A drone stands on four feet, and a skid runs fore and aft through the two on each side to stop it tipping. The feet are closed eyes with an 8.2 mm bore, 12 mm long and centred 58 mm ahead of and behind the craft's middle; the bore's axis is 6 mm above the ground, and a set screw grips the skid from the side. With its payload on and no battery, the bare craft's centre of mass lies 70 mm ahead of the middle. A nose-down landing can put the craft's full weight, 31 N, on one skid's end. The transport case is 350 mm wide in this direction. Grass is often damp. Make 4,000 a year.

The feet support the craft only out to 64 mm, and its centre of mass can lie at 70 mm, so the skid has to reach well beyond them. At 300 mm overall each end lies 150 mm from the middle and still fits the case. The skid's underside is 2 mm off the ground, so the craft rocks only a little over 1° before the tips take over.

On a nose-down landing the free end is a lever of 86 mm. An 8 × 0.5 mm tube has a section modulus of 20.8 mm³, so 31 N gives 31 × 86 / 20.8 = 128 MPa. That is about half the yield of 6061-T6. Phenolic tube, at about 100 MPa in bending, would break. The tube is sawn to length, faced, chamfered 0.3 mm so that it enters the eyes, and anodised against the damp.

CAD program (OpenSCAD, mm):

```openscad
// Skid, along z from its rear end; the craft's middle is at z = 150.

$fn = 96;

skid_d = 8;
skid_length = 300;
skid_wall = 0.5;
tube_chamfer = 0.3;

module pipe(d, wall, length, chamfer) {
    r = d / 2;
    rotate_extrude()
        polygon([
            [r - wall, 0],
            [r - chamfer, 0],
            [r, chamfer],
            [r, length - chamfer],
            [r - chamfer, length],
            [r - wall, length]
        ]);
}

pipe(skid_d, skid_wall, skid_length, tube_chamfer);
```
